A geared motor of 11 kg has to stand inside a round machine base, with its output shaft pointing up on the base's centre line. Please design what holds it, for 120 machines a year.

Datum is the top of the 6 mm steel floor plate, at the centre. The gearbox foot is 100 mm along the motor by 136 mm across, and its underside sits at 94 mm. Its four 9 mm holes lie on 70 x 118 mm. The motor lies to one side, so the centre of mass is about 200 mm from the shaft. The torque is 3.75 N m.

The motor slides in sideways and is fixed from above; nobody can hold a nut underneath. A 20 mm drain at the centre of the floor must stay open to wash water.

The overhang decides more than the torque: 11 kg at 200 mm is about 22 N m, and it tries to lift the far side of the stand.

A bent U of 8 mm stainless 304, legs down, does the job in one piece. It is laser-cut, bent twice, welded to the floor and passivated. The legs are 130 mm apart over their outsides. The far one pulls on its weld with only about 110 x 139/122 = 125 N.

The U is 94 mm high, which sets the gearbox at its height, and 144 mm long, which carries the whole 136 mm foot. The bends have a 12 mm inside radius, 1.5 thicknesses. They leave 90 mm of flat top, so the holes at 70 mm centres stay clear of them.

Those four holes are tapped M8 through the plate. That gives a thread one diameter long and needs no nut. The open ends let water reach the drain.

The model, in FreeCAD:

```python
"""Motor stand."""

import FreeCAD as App
import Part
from FreeCAD import Vector


def corners(a, b):
    return [(x * a / 2, y * b / 2) for x in (-1, 1) for y in (-1, 1)]


CASTER_H = 120
PAD_T = 10
FOOT_T = 6
FOOT_Z = CASTER_H + PAD_T
BASE_Z = FOOT_Z + FOOT_T
MOTOR_Z = 280
BOX = 100
BOX_BOLTS = corners(70, 118)
STAND_W, STAND_L, STAND_T = 130, 144, 8
STAND_H = MOTOR_Z - BOX / 2 - BASE_Z


def rounded_block(width, height, length, r):
    """A block along y with its two long top edges rounded."""
    block = Part.makeBox(width, length, height, Vector(-width / 2, -length / 2, 0))
    edges = [
        e
        for e in block.Edges
        if e.CenterOfMass.z > height - 0.01 and abs(e.CenterOfMass.x) > 0.01
    ]
    return block.makeFillet(r, edges)


def channel(width, height, length, t):
    """A bent U that stands on its legs and runs along y."""
    inside = rounded_block(width - 2 * t, height - t, length, 1.5 * t)
    return rounded_block(width, height, length, 2.5 * t).cut(inside)


holes = [Part.makeCylinder(8 / 2, STAND_H + 1, Vector(x, y, 0)) for x, y in BOX_BOLTS]
result = channel(STAND_W, STAND_H, STAND_L, STAND_T).cut(holes)
Part.show(result)
```
